- This conductor joins two coil ends that lie on opposite sides of a motor's axis, both at 56 mm radius.
- It lies in a plastic groove 2.3 mm wide, on the same radius. The groove's ribs rise 4 mm above its floor.
- The coil tails, 1.6 mm thick, come up through the groove floor at 0° and 180°.
- At each end a crimp sleeve, 7 mm long and 4 mm outside once crimped, takes conductor and tail side by side; the one at 180° also takes the motor's lead of 2.5 mm². Sleeve and crimping tool must stay clear of the ribs.
- A metal wall lies 13.5 mm above the groove floor.
- Current: 7.7 A continuous, 24 A for moments; 480 V to the neighbouring conductor; surroundings at 130 °C.
- 3,000 a year.

A bent wire does this without tooling for a stamped strip and wastes no copper. Enamelled wire of 2 mm has 3.14 mm², so 7.7 A gives 2.5 A/mm², and it drops into the 2.3 mm groove.

The arc covers 142° at 56 mm radius. It stops 19° short of each tail, which leaves about 18.5 mm for the joint. There the wire turns up, rises 6.5 mm and runs on level for 7 mm, the length of the sleeve. The sleeve's underside is then 1.5 mm above the ribs, and 4 mm remain to the metal wall. No jaw fits under the sleeve in 1.5 mm, so the crimping tool must come from above, with jaws that close from the sides and reach less than 1.5 mm below the sleeve.

All four bends have a 3 mm centre-line radius, one and a half times the wire's thickness. That stretches the outside of the bend by a third, so the enamel there is to be tested. Only the two ends are stripped.

The model, in FreeCAD:

```python
"""Bus ring U.

The origin is on the motor's axis, 1 mm above the groove's floor, and up is -z.
The arc starts at 0°, so the coil tails of 180° and 0° stand at -19° and 161° here.
"""

import math
import FreeCAD as App
import Part
from FreeCAD import Vector

UP = Vector(0, 1, 0)
BUS_D = 2
BUS_RISE = 6.5
BUS_BEND = 3
BUS_END = 7
BUS_R = {"U": 56, "V": 61, "W": 66, "N": 71}
BUSES = [("U", 180, 360), ("V", 270, 450), ("W", 330, 510), ("N", 48, 120), ("N", 228, 300)]
TAIL_LEAD = 19
BUS_SWEEP = {bus: end - start - 2 * TAIL_LEAD for bus, start, end in BUSES}


def make_bus_ring(bus):
    """An arc of enamelled wire, stripped at its two cranked ends."""
    r, arc = BUS_R[bus], BUS_SWEEP[bus]

    def crank(angle, way):
        """The points of each arc and line, from the ring out to the wire's end."""
        turn = App.Rotation(Vector(0, 0, 1), angle)
        spot = lambda along, up: turn.multVec(Vector(r, way * along, -up))
        k = BUS_BEND * math.sin(math.radians(45))
        return [
            (spot(0, 0), spot(k, BUS_BEND - k), spot(BUS_BEND, BUS_BEND)),
            (spot(BUS_BEND, BUS_BEND), spot(BUS_BEND, BUS_RISE - BUS_BEND)),
            (spot(BUS_BEND, BUS_RISE - BUS_BEND),
             spot(2 * BUS_BEND - k, BUS_RISE - BUS_BEND + k),
             spot(2 * BUS_BEND, BUS_RISE)),
            (spot(2 * BUS_BEND, BUS_RISE), spot(2 * BUS_BEND + BUS_END, BUS_RISE)),
        ]

    ring = tuple(App.Rotation(Vector(0, 0, 1), a).multVec(Vector(r, 0, 0)) for a in (0, arc / 2, arc))
    curves = [points[::-1] for points in reversed(crank(0, -1))] + [ring] + crank(arc, 1)
    path = Part.Wire([
        (Part.Arc(*points) if len(points) == 3 else Part.LineSegment(*points)).toShape()
        for points in curves
    ])
    section = Part.Circle(Vector(r, -2 * BUS_BEND - BUS_END, -BUS_RISE), UP, BUS_D / 2)
    return path.makePipeShell([Part.Wire(section.toShape())], True, False)


result = make_bus_ring("U")
Part.show(result)
```
